- Picks fresh plastic mouldings for a robot: 0.5 kg hanging straight below, with a safety factor of two, at 60 kPa of vacuum.
- Datum: the flat face on which the cup's neck rests, 14 mm across. From it stands a post 6 mm in diameter and 6 mm long, then a barb of 7.5 mm that tapers to 5 mm at 9 mm. Air comes through its 3.5 mm bore.
- The mouldings offer a flat patch 30 mm across, up to 10 degrees out of square and up to 120 °C for a few seconds. They are not painted.
- The lip should stand no more than 30 mm from the datum.
- Operators pull a worn cup off and push a new one on, without tools.
- 1,500 a year, plus spares.

At 120 °C, and soft enough to follow a tilted face, silicone is the natural choice; unpainted parts allow it. A bellows of one and a half folds with a 0.9 mm wall lets the lip tilt. The 10 degrees are to be tested.

The lip is 24 mm and the fold 25 mm, inside the 30 mm patch. Under vacuum the lip may flatten as far as its step at 15 mm: 177 mm² × 0.06 MPa = 10.6 N, against the 9.8 N needed, a thin margin that is to be tested. The cup is 24.5 mm high.

The neck's bore is 5.3 mm, stretched by 13% on the post, and opens to 7.5 mm for the barb.

The cup is moulded in a split cavity over a core. To come off, the 10 mm throat must stretch over the core's 23 mm bulge, 2.3 times its size, which silicone allows. The mould parts on the lip's outer diameter, 0.4 mm behind the contact face, so flash stays off the seal.

CAD program (build123d, mm):

```python
"""Suction cup."""

import math
from build123d import *

POST_D = 6
POST_L = 6
BARB_D = 7.5
CUP_H, LIP_D, LIP_T, LIP_LAND, LIP_R = 24.5, 24, 0.9, 0.8, 0.4
CUP_NECK_D, CUP_NECK_R = 10.8, 1
FOLD_D, FOLD_Z, FOLD_R, FOLD_SLOPE = 25, 15, 1.9, 33
THROAT_D, THROAT_R = 10, 1.5
LIP_STEP_D, LIP_STEP = 15, 0.4
SEAM_W, SEAM_H = 0.3, 0.1
CUP_WALL, CUP_STRETCH = 0.9, 0.7
SINE, RISE = math.sin(math.radians(FOLD_SLOPE)), math.tan(math.radians(FOLD_SLOPE))
FOLD_APEX = FOLD_D / 2 + FOLD_R * (1 / SINE - 1)
THROAT_APEX = THROAT_D / 2 - THROAT_R * (1 / SINE - 1)
WALL_ACROSS = CUP_WALL / SINE
THROAT_Z = FOLD_Z + (FOLD_APEX - WALL_ACROSS - THROAT_APEX) * RISE


def half_section(corners):
    """The section of a round piece, from corners (radius, z) or (radius, z, fillet)."""
    with BuildSketch(Plane.XZ) as section:
        Polygon(*[corner[:2] for corner in corners], align=None)
        for r, z, radius in (corner for corner in corners if len(corner) == 3):
            fillet(section.vertices().sort_by_distance((r, z, 0))[0], radius)
    return section.sketch


def cup_outside():
    """Corners of the cup's outer skin, from the neck to the lip."""
    neck = CUP_NECK_D / 2
    return [(neck, 0), (neck, FOLD_Z - (FOLD_APEX - neck) * RISE, CUP_NECK_R), (FOLD_APEX, FOLD_Z, FOLD_R),
            (THROAT_APEX + WALL_ACROSS, THROAT_Z, THROAT_R - CUP_WALL), (LIP_D / 2, CUP_H - LIP_T, LIP_R), (LIP_D / 2, CUP_H, LIP_R)]


def cup_inside():
    """Corners of the cup's inner skin, from the neck to the lip. The neck is moulded small and stretched over the barb."""
    grip, room, fold = (POST_D - CUP_STRETCH) / 2, BARB_D / 2, FOLD_APEX - WALL_ACROSS
    step, lip = LIP_STEP_D / 2, LIP_D / 2 - LIP_LAND
    step_z = THROAT_Z + (CUP_H - THROAT_Z) * (step - THROAT_APEX) / (lip - THROAT_APEX)
    return [(grip, 0), (grip, POST_L), (room, POST_L), (room, FOLD_Z - (fold - room) * RISE, CUP_NECK_R), (fold, FOLD_Z, FOLD_R - CUP_WALL),
            (THROAT_APEX, THROAT_Z, THROAT_R), (step, step_z), (step + LIP_STEP, step_z), (lip, CUP_H)]


def cup_seam():
    """The fine rib that the mould's two halves leave along neck and fold; it runs out in the throat."""
    skin = cup_outside()[:4]
    raised = [(skin[0][0] + SEAM_H, 0), (skin[1][0] + SEAM_H, skin[1][1] - SEAM_H / 2, CUP_NECK_R), (FOLD_APEX + SEAM_H / SINE, FOLD_Z, FOLD_R + SEAM_H),
              (skin[3][0] + SEAM_H / SINE, THROAT_Z)]
    with BuildPart() as seam:
        revolve(half_section([(0, 0), *raised, (0, THROAT_Z)]), Axis.Z)
        Box(SEAM_W, 2 * FOLD_D, 2 * CUP_H, mode=Mode.INTERSECT)
    return seam.part


def cup_body():
    """What the mould's cavity holds, before the core hollows it."""
    with BuildPart() as body:
        revolve(half_section([(0, 0), *cup_outside(), (0, CUP_H)]), Axis.Z)
        add(cup_seam())
    return body.part


with BuildPart() as cup:
    add(cup_body())
    revolve(half_section([(0, 0), *cup_inside(), (0, CUP_H)]), Axis.Z, mode=Mode.SUBTRACT)

result = cup.part
```
